A motor hub on the side of a camera gimbal is open at its outer end, and the driver board inside needs protection from dust and fingers.

Requirements:
- The hub's rim is 36 mm outside and 1.3 mm thick. Midway between two of the screws, a bump 8 mm wide stands out 1 mm from the hub's side, right up to the rim's face.
- Three M1.6 threads, 3.6 mm deep, are in bosses on a 15.6 mm radius, 120° apart.
- The tallest connector on the board ends 1.35 mm below the rim.
- A hand that grips the gimbal may press the middle with 50 N. Nothing may touch the board.
- Up to 1.5 mm is free outside the rim. Another drum passes close by at the end of the roll travel, so no screw head may stand out.
- The board must stay accessible for service.
- 400 a year.

This is a flat disc, and the question is how thin it can be. I take 1.2 mm of 6061-T6, within the 1.5 mm that is free. With 50 N on a 10 mm fingertip patch and the rim as support, the bending stress is about 43 MPa and the middle sinks by 0.06 mm. The connector is 1.35 mm away.

The screws settle the thickness. They must be flush, and a countersunk M1.6 head is 3 mm wide and up to 1 mm high. From a plain cone 3.1 mm wide and 0.65 mm deep, a head could stand out by 0.25 mm. So each seat goes 0.25 mm deeper, with a straight 3.1 mm wall at its top. That makes it 0.9 mm deep, and the 1.2 mm disc leaves 0.3 mm of plain hole under it, where a 1 mm disc would leave only 0.1 mm. Screws 4 mm long reach 2.8 mm into the hub.

The disc has the hub's own 36 mm diameter, so the joint is flush all round but for the bump, which stands out 1 mm past the disc. I turn it from bar, because the lathe cuts the diameter and the 0.6 mm edge chamfer in one go, where a laser-cut blank would need a second operation for the chamfer. The three holes are drilled and countersunk in a jig.

The model, in OpenSCAD:

```openscad
// Pitch cover.

$fn = 96;

M16_CLEAR = 1.8;
SINK_D = 3.1;  // a DIN 965 M1.6 head is 3 wide
SINK_WALL = 0.25;  // straight wall above the cone, as the head is up to 1 high
COVER_T = 1.2;
RIM_BREAK = 0.6;
HUB_D = 36;
HUB_SCREW_INSET = 2.4;
HUB_SCREW_ANGLES = [90, 210, 330];
HUB_SCREW_R = HUB_D / 2 - HUB_SCREW_INSET;
eps = 0.01;


// A disc with its top rim chamfered by edge.
module disc(d, h, edge) {
    rotate_extrude($fn = 360)
        polygon([
            [0, 0],
            [d / 2, 0],
            [d / 2, h - edge],
            [d / 2 - edge, h],
            [0, h]
        ]);
}


// Cutter for a countersunk screw hole, down from z = 0.
module countersunk(depth) {
    cone_h = (SINK_D - M16_CLEAR) / 2;
    rotate_extrude()
        polygon([
            [0, -depth - eps],
            [M16_CLEAR / 2, -depth - eps],
            [M16_CLEAR / 2, -SINK_WALL - cone_h],
            [SINK_D / 2, -SINK_WALL],
            [SINK_D / 2, eps],
            [0, eps]
        ]);
}


difference() {
    disc(HUB_D, COVER_T, RIM_BREAK);
    for (a = HUB_SCREW_ANGLES)
        rotate(a)
            translate([HUB_SCREW_R, 0, COVER_T])
                countersunk(COVER_T);
}
```
